- Hangs a drone's liquid tank from a side rail; there are two on each side.
- Datum: the rail's axis, which runs fore and aft.
- Rail: round tube, 16 mm outside, with a 5.5 mm hole straight across it, level.
- Tank: a boss with a blind M8 thread, level, its centre 21 mm above the datum and its flat face 14 mm inward of it. The M8 screw goes in from outside.
- Loads on each hanger: 130 N down at full thrust, 113 N fore and aft in a 2 g jolt. The tank mustn't rock.
- The rails are fitted first, and the tank comes up from below.
- Spilt fertiliser; 1,200 a year.

A hanger with one screw in the rail could tip fore and aft. This one sits astride the rail instead: a saddle 36 mm long with a groove 16.3 mm wide, open below. The tank's weight presses the saddle's 4 mm roof onto the rail, so the screw only keeps it there.

That M5 screw enters from outside, passes the rail's cross hole and ends in a thread in the inner wall. No nut is needed in the narrow gap beside the tank.

The inner wall is 6 mm thick, just the space between the rail's side and the boss. It rises past the saddle as a rounded ear, 20 mm wide, with a 9 mm hole for the M8 screw. The saddle's roof ends 2.5 mm below that screw's head.

It is milled from 6061-T6; the groove is cut with the part stood on end.

The part in FreeCAD (millimetres):

```python
"""Tank hanger. The rail lies along X under the saddle's roof, its axis at Y 0, Z 14. Y points up, and Z outward from the boss's face."""

import math

import FreeCAD as App
import Part
from FreeCAD import Vector

CLEAR = {3: 3.4, 4: 4.5, 5: 5.5, 6: 6.6, 8: 9}
RAIL_D = 16
HANGER_W = 20
HANGER_PITCH = 21
HANGER_T, SADDLE_L, SADDLE_W, SADDLE_T, SADDLE_BORE = 6, 36, 25, 4, 16.3  # the hanger sits astride the rail, so it can't tip fore or aft


def hanger_outline():
    x, bottom, top = SADDLE_L / 2, -RAIL_D / 2, RAIL_D / 2 + SADDLE_T
    r = HANGER_W / 2
    # the flanks run from the saddle's top corners, tangent to the round end
    dy = top - HANGER_PITCH
    a = math.atan2(dy, x) + math.acos(r / math.hypot(x, dy))
    tx, ty = r * math.cos(a), HANGER_PITCH + r * math.sin(a)
    arc = Part.Arc(Vector(tx, ty, 0), Vector(0, HANGER_PITCH + r, 0), Vector(-tx, ty, 0))
    sides = Part.makePolygon([
        Vector(-tx, ty, 0),
        Vector(-x, top, 0),
        Vector(-x, bottom, 0),
        Vector(x, bottom, 0),
        Vector(x, top, 0),
        Vector(tx, ty, 0),
    ])
    return Part.Face(Part.Wire([arc.toShape()] + sides.Edges))


def rail_slot():
    r = SADDLE_BORE / 2
    x, y, z = -SADDLE_L, RAIL_D / 2 - r, HANGER_T + RAIL_D / 2
    y_open = -1.5 * RAIL_D
    arc = Part.Arc(Vector(x, y, z - r), Vector(x, y + r, z), Vector(x, y, z + r))
    sides = Part.makePolygon([
        Vector(x, y, z + r),
        Vector(x, y_open, z + r),
        Vector(x, y_open, z - r),
        Vector(x, y, z - r),
    ])
    return Part.Face(Part.Wire([arc.toShape()] + sides.Edges)).extrude(Vector(2 * SADDLE_L, 0, 0))


hanger = hanger_outline().extrude(Vector(0, 0, SADDLE_W))
hanger = hanger.cut(Part.makeBox(SADDLE_L, HANGER_PITCH, SADDLE_W, Vector(-SADDLE_L / 2, RAIL_D / 2 + SADDLE_T, HANGER_T)))
hanger = hanger.cut(rail_slot())
hanger = hanger.cut(Part.makeCylinder(2.5, SADDLE_W + 2, Vector(0, 0, -1)))
hanger = hanger.cut(Part.makeCylinder(CLEAR[5] / 2, SADDLE_W - HANGER_T + 1, Vector(0, 0, HANGER_T)))
hanger = hanger.cut(Part.makeCylinder(CLEAR[8] / 2, HANGER_T + 2, Vector(0, HANGER_PITCH, -1)))

result = hanger
Part.show(result)
```
